Please design the ring that holds a robot joint's output bearing and centres the joint in the arm's first link. Measure forward from the gear's brim, whose face is the datum.

The bearing's two steel races, 68.02 outside and together 10 wide, stand on the datum. They must be clamped against it, steel on steel. A lip seal 52×58×3 lies from 8.2 to 11.2, its rear part in the front race. The output's neck, 56 across, turns inside.

The link has a 70 H7 bore and lies against the ring's front face, at most 15 from the datum. On a 64 circle, twelve M3 screws from the link pull 2 kN each. Between them, at 30° steps, come two M2.5 cap screws (150°, 330°), two 2.5 dowels (60°, 240°) and eight M2 cap screws, which pull 0.8 kN. Peak torque is 53 N m. The joint runs up to 65 K warm. Yearly need: 1,500.

The ring has two jobs: its flange clamps the races, and its skirt is the pilot. Between 68 mm races and a 70 mm bore only 1 mm of wall is left, so the skirt centres and carries no clamp load. It ends 0.1 mm short of the brim, so the screws press steel on steel. The races sit 0.02 mm tight and swell it by about that much. The finished outside is therefore 69.97. At 65 K warm the aluminium outgrows the steel by 0.05 mm across 68, so the races are then 0.03 mm loose in the skirt; the M3 and M2 screws, 30 kN together, hold them where it centred them.

The flange is 3.5 mm thick. The eight M2 heads sink 2.2 mm, below the link's face, and press on 7.5 mm² each, about 110 MPa, which 7075 takes easily. Sinking the M2.5 heads as well would leave only 0.8 mm under them, so those two stand proud and the link needs pockets.

I turn pilot, race seat and seal seat from tube in one setting, then drill and black anodise. A 10 µm coat grows each surface by about 5 µm, so I turn the pilot to 69.96, the race seat to 68.01 and the seal seat to 58.01; the model has the finished sizes. The 58 mm bore clears the neck by 1 mm all round.

The model, in CadQuery:

```python
"""Bearing housing. The black ring: its flange clamps the output bearing's races, and its skirt is the first link's pilot, 70 h7.

z runs to the rear: the datum, the brim's face, is at z = 27.5, and the ring's front face at z = 14.
"""

from math import cos, radians, sin
import cadquery as cq

BODY_D = 70
RING_Z = 14
BRIM_Z = 27.5
RIM = 0.5  # chamfer of the outer rims
BREAK = 0.2  # chamfer of small edges
CLEAR = {2: 2.2, 2.5: 2.7, 3: 3.4}
DOWEL_HOLE_D = 2.6
RACE_D = 68
RACE_WIDE = 5
RECESS_D = 58
ROLLER_Z = BRIM_Z - RACE_WIDE
RACE_Z = ROLLER_Z - RACE_WIDE
FIXED_PCD = 64
FIXED_HOLES = 12
STANDING_ANGLES = [150, 330]
MOUNT_ANGLES = [(k + 0.5) * 360 / FIXED_HOLES for k in range(FIXED_HOLES)]
BETWEEN_ANGLES = list(range(0, 360, 360 // FIXED_HOLES))
FIXED_DOWEL_ANGLES = [60, 240]
SUNK_ANGLES = [a for a in BETWEEN_ANGLES if a not in STANDING_ANGLES + FIXED_DOWEL_ANGLES]
SUNK_D, SUNK_DEEP = 4, 2.2
RING_D = BODY_D - 0.03  # the races swell the skirt by 0.02
RING_END_Z = BRIM_Z - 0.1  # the skirt stands clear of the brim, which bears on the rear race


def polar(pcd, angle):
    return pcd / 2 * cos(radians(angle)), pcd / 2 * sin(radians(angle))


def circle_of(pcd, angles):
    """Places on a bolt circle."""
    return [polar(pcd, a) for a in angles]


ring = (
    cq.Workplane("XZ")
    .polyline([
        (RING_D / 2 - RIM, RING_Z),
        (RING_D / 2, RING_Z + RIM),
        (RING_D / 2, RING_END_Z - RIM),
        (RING_D / 2 - RIM, RING_END_Z),
        (RACE_D / 2 + BREAK, RING_END_Z),
        (RACE_D / 2, RING_END_Z - BREAK),
        (RACE_D / 2, RACE_Z),
        (RECESS_D / 2 + BREAK, RACE_Z),
        (RECESS_D / 2, RACE_Z - BREAK),
        (RECESS_D / 2, RING_Z + RIM),
        (RECESS_D / 2 + RIM, RING_Z),
    ])
    .close()
    .revolve(360, (0, 0), (0, 1))
)

front = cq.Workplane("XY", origin=(0, 0, RING_Z))
for d, angles, deep in (
    (CLEAR[3], MOUNT_ANGLES, RACE_Z - RING_Z),
    (CLEAR[2.5], STANDING_ANGLES, RACE_Z - RING_Z),
    (DOWEL_HOLE_D, FIXED_DOWEL_ANGLES, RACE_Z - RING_Z),
    (CLEAR[2], SUNK_ANGLES, RACE_Z - RING_Z),
    (SUNK_D, SUNK_ANGLES, SUNK_DEEP),
):
    ring = ring.cut(front.pushPoints(circle_of(FIXED_PCD, angles)).circle(d / 2).extrude(deep))

result = ring
```
